Dust from a robot vacuum collects in this tub, which lifts straight out, shows its filling and must take 350 ml beside a 106 × 27 × 10 mm filter wrapped in 3 mm foam tape and a 4 mm foam sheet before it. With y forward of the drive axle and z above the floor, it stands at z = 26 in a curb 180.8 wide and 89.9 behind the axle, within a well ending at y = −13.8, or at −7.9 across the middle 22 mm, where the latch has its bay; its cover rests at z = 67, turns on 2 mm pins at y = −90.8, z = 69.6, x = ±63.5, seals with a lip 178.4 by 72.4 and latches 12 below the rim at mid-front. Air enters through 3 mm foam on a 45° face along z = y + 58.2, 48 wide round y = −22.5, and leaves to 3 mm foam, open 110 wide round z = 46.7, on a frame that lies at y = −92 by the rim and leans 1° forward toward its foot; suction reaches 1,300 Pa, and 60,000 are needed yearly.

To show the dust and survive drops, the tub is clear polycarbonate, injection moulded with 1.6 mm walls.

Its front is cut at 45°, parallel to the inlet's face and 2 mm from it. Lowering the bin squeezes that foam from 3 to 2 mm in the last 1.4 mm of the stroke. The rear wall leans by 1°, which eases the squeeze on its own foam as the bin rises, though that foam rubs along most of the way.

The filter sits in a pocket in the rear wall, open to the rear, so clean air meets only the outlet's seal. The pocket is 110 by 31 mm; the tape is squeezed from 3 to 2 mm all round and holds the cassette. The bars between four windows in the pocket's floor carry the foam sheet.

The tub holds about 460 ml, less 67 ml for the pocket: 393 ml. At the rim it is 177.8 mm wide inside, so the cover's lip is pressed by 0.3 mm a side. Two lugs with 2.2 mm holes take the hinge pins, and two sloping ribs in front catch the latch.

The model, in build123d:

```python
"""Bin."""

import math
from build123d import *

R, TOP = 165, 76
DRAFT = 1
REAR_FLOOR = 26
SIDES = (1, -1)  # right, left
INLET_W = 48
INLET_Y = (-29.5, -18.5)
BIN_W, BIN_Y, BIN_CORNER, BIN_RIM, BIN_WALL, BIN_SLANT = 181, (-90, -15), 20, 67, 1.6, 61  # the slanted front is z = y + BIN_SLANT
BIN_EDGE = 1.2
FILTER = (106, 27, 10)
FILTER_Z = 45.5
FILTER_SEAT = -73.5
FILTER_ROOM = (FILTER[0] + 4, FILTER[1] + 4)  # squeezes the tape by a third
COVER_HINGE = (-90.8, 69.6)
COVER_LUG_X = 63.5
COVER_LUG_W = 4
LATCH_L = 12
LATCH_W = 14
LATCH_OFF = 2.5
CATCH_RIBS = (4, -4)


def rect(x0, x1, y0, y1, r=0):
    with BuildSketch() as s:
        with Locations(((x0 + x1) / 2, (y0 + y1) / 2)):
            RectangleRounded(abs(x1 - x0), abs(y1 - y0), r) if r else Rectangle(abs(x1 - x0), abs(y1 - y0))
    return s.sketch


def oblong(w, h, r=0, at=(0, 0)):
    return rect(at[0] - w / 2, at[0] + w / 2, at[1] - h / 2, at[1] + h / 2, r)


def disc(d, *centres):
    with BuildSketch() as s:
        with Locations(*(centres or [(0, 0)])):
            Circle(d / 2)
    return s.sketch


def poly(*corners):
    area = sum(a[0] * b[1] - a[1] * b[0] for a, b in zip(corners, corners[1:] + corners[:1]))
    with BuildSketch() as s:
        Polygon(*(corners if area > 0 else corners[::-1]), align=None)
    return s.sketch


def rounded(outline, r, *near):
    """The outline with its corners nearest to the given points rounded."""
    with BuildSketch() as s:
        add(outline)
        fillet([s.vertices().sort_by_distance((*p, 0))[0] for p in near], r)
    return s.sketch


def polar(r, angle, centre=(0, 0)):
    return centre[0] + r * math.cos(math.radians(angle)), centre[1] + r * math.sin(math.radians(angle))


def belt(a, ra, b, rb):
    """Two circles and the tangents between them."""
    way = math.degrees(math.atan2(b[1] - a[1], b[0] - a[0]))
    spread = math.degrees(math.acos((ra - rb) / math.dist(a, b)))
    with BuildSketch() as s:
        with BuildLine():
            back = ThreePointArc(polar(ra, way + spread, a), polar(ra, way + 180, a), polar(ra, way - spread, a))
            front = ThreePointArc(polar(rb, way - spread, b), polar(rb, way, b), polar(rb, way + spread, b))
            Line(back @ 1, front @ 0)
            Line(front @ 1, back @ 0)
        make_face()
    return s.sketch


def both(*points):
    """Each point on the right and on the left."""
    return [(s * p[0], *p[1:]) for p in points for s in SIDES]


def pad(outline, z0, z1, draft=0, mode=Mode.ADD, plane=Plane.XY, r=0):
    """Extrudes a sketch from z0 to z1; with draft it narrows toward z1, and r rounds the edges there."""
    way = (0, 0, abs(z1 - z0))
    solids = [Solid.extrude_taper(f, way, draft) if draft else Solid.extrude(f, way) for f in outline.faces()]
    if r:
        solids = [solid.fillet(r, solid.faces().sort_by(Axis.Z)[-1].edges()) for solid in solids]
    add([plane.offset(z0).location * (solid if z1 > z0 else solid.mirror(Plane.XY)) for solid in solids], mode=mode)


def pocket(outline, z0, z1, draft=0, plane=Plane.XY, r=0):
    pad(outline, z0, z1, draft, Mode.SUBTRACT, plane, r)


def keep(outline, z0, z1, draft=0, plane=Plane.XY):
    pad(outline, z0, z1, draft, Mode.INTERSECT, plane)


def inside_corners(part, longer=0):
    """The edges, over a given length, along which two faces meet in a sharp inside corner."""
    sides = {}
    for face in part.faces():
        for edge in face.edges().filter_by(lambda e: e.length > longer):
            sides.setdefault(edge, []).append(face.normal_at(edge @ 0.5))
    return ShapeList(edge for edge, (a, *other) in sides.items() for b in other if a.get_angle(b) > 30 and part.is_inside(edge @ 0.5 + (a - b) * 0.05))


SIDE_VIEW, FRONT_VIEW = Plane.YZ, Plane.XZ  # sketches in (y, z), extruded along +x; in (x, z), extruded along -y


def bin_plan(t=0):
    x, rear, front = BIN_W / 2 - t, BIN_Y[0] + t, BIN_Y[1] - t
    return rounded(rounded(rect(-x, x, rear, front), BIN_CORNER - t, *both((x, rear))), 8 - t, *both((x, front)))


def bin_body(t=0):
    slant = BIN_SLANT + math.sqrt(2) * t
    with BuildPart() as body:
        pad(bin_plan(t), BIN_RIM, REAR_FLOOR + t, DRAFT)
        pocket(poly((-slant, 0), (0, 0), (0, slant)), -R, R, plane=SIDE_VIEW)
    return body.part


def latch_place():
    """x points away from the bin's front wall."""
    return Location((0, BIN_Y[1], BIN_RIM), (0, 0, 90))


def catch_plan():
    return Sketch() + [rect(-2, LATCH_OFF + 2, y - 0.9, y + 0.9) for y in CATCH_RIBS]


def filter_box():
    """The outside of the filter's pocket, in the bin's rear wall."""
    half = FILTER_ROOM[0] / 2 + 2
    with BuildPart() as box:
        pad(rect(-half, half, BIN_Y[0] + 1, FILTER_SEAT + 1.9), REAR_FLOOR + BIN_WALL, FILTER_Z + FILTER_ROOM[1] / 2 + 1.7, 0.55)
    return box.part


def filter_pocket():
    """It opens to the rear, so that the clean side meets only the outlet's seal; the bars between four windows in its floor carry the foam sheet."""
    pitch = FILTER[0] / 4
    with BuildPart() as room:
        with Locations(*[((k - 1.5) * pitch, 0) for k in range(4)]):
            pad(oblong(pitch - 2, FILTER[1], 1.5, (0, FILTER_Z)), -FILTER_SEAT, -FILTER_SEAT - 3, 3, plane=FRONT_VIEW)
        add(filter_box(), mode=Mode.INTERSECT)
        with BuildPart() as seat:
            pad(oblong(*FILTER_ROOM, 1.5, (0, FILTER_Z)), -FILTER_SEAT, 30 - BIN_Y[0], -0.55, plane=FRONT_VIEW)
            fillet(seat.faces().sort_by(Axis.Y)[-1].edges(), BIN_WALL / 2)
    return room.part


(y, z), half = COVER_HINGE, COVER_LUG_W / 2
with BuildPart() as lug:
    pad(belt((y, z), 2.15, (y, z - 6), 2.25) & rect(-R, 0, BIN_RIM, TOP), -half, half, plane=SIDE_VIEW)
    keep(oblong(2 * half, 2 * R), BIN_RIM, TOP, 0.6)
    pocket(disc(2.2, COVER_HINGE), -half, half, plane=SIDE_VIEW)
with BuildPart() as gusset:
    pad(poly((y - 2.19, BIN_RIM), (BIN_Y[0] + 0.6, BIN_RIM - 6), (BIN_Y[0] + 0.6, BIN_RIM)), -half, half, plane=SIDE_VIEW)
    keep(oblong(2 * half, 2 * R), BIN_RIM, BIN_RIM - 6, 0.6)
with BuildPart() as catch:
    pad(poly((-0.8, 0), (0, 0), (LATCH_OFF + 1, 1 - LATCH_L), (LATCH_OFF + 1, -LATCH_L), (-0.8, -LATCH_L)), -LATCH_W, LATCH_W, plane=FRONT_VIEW)
    keep(catch_plan(), 0, -LATCH_L, 0.6)
with BuildPart() as tub:
    add(bin_body())
    fillet([e for e in tub.edges() if (e @ 0.5).Z < BIN_RIM - 1 and abs((e % 0.5).Z) < 0.99], BIN_EDGE)  # along floor and slant
    add(bin_body(BIN_WALL), mode=Mode.SUBTRACT)
    add(filter_box())
    fillet(inside_corners(tub.part), BIN_WALL / 2)
    add(filter_pocket(), mode=Mode.SUBTRACT)
    pocket(rect(-FILTER_ROOM[0] / 2, FILTER_ROOM[0] / 2, BIN_Y[0] + 2.5, FILTER_SEAT, 1.5), REAR_FLOOR, FILTER_Z - FILTER_ROOM[1] / 2 - BIN_WALL - 0.1, DRAFT, r=BIN_WALL / 2)
    pocket(rect(-INLET_W / 2, INLET_W / 2, *INLET_Y, 3), REAR_FLOOR, BIN_RIM)
    with Locations(*both((COVER_LUG_X, 0))):  # the cover's hinge
        add([lug.part, gusset.part])
    with Locations(latch_place()):
        add(catch.part)

result = tub.part
```
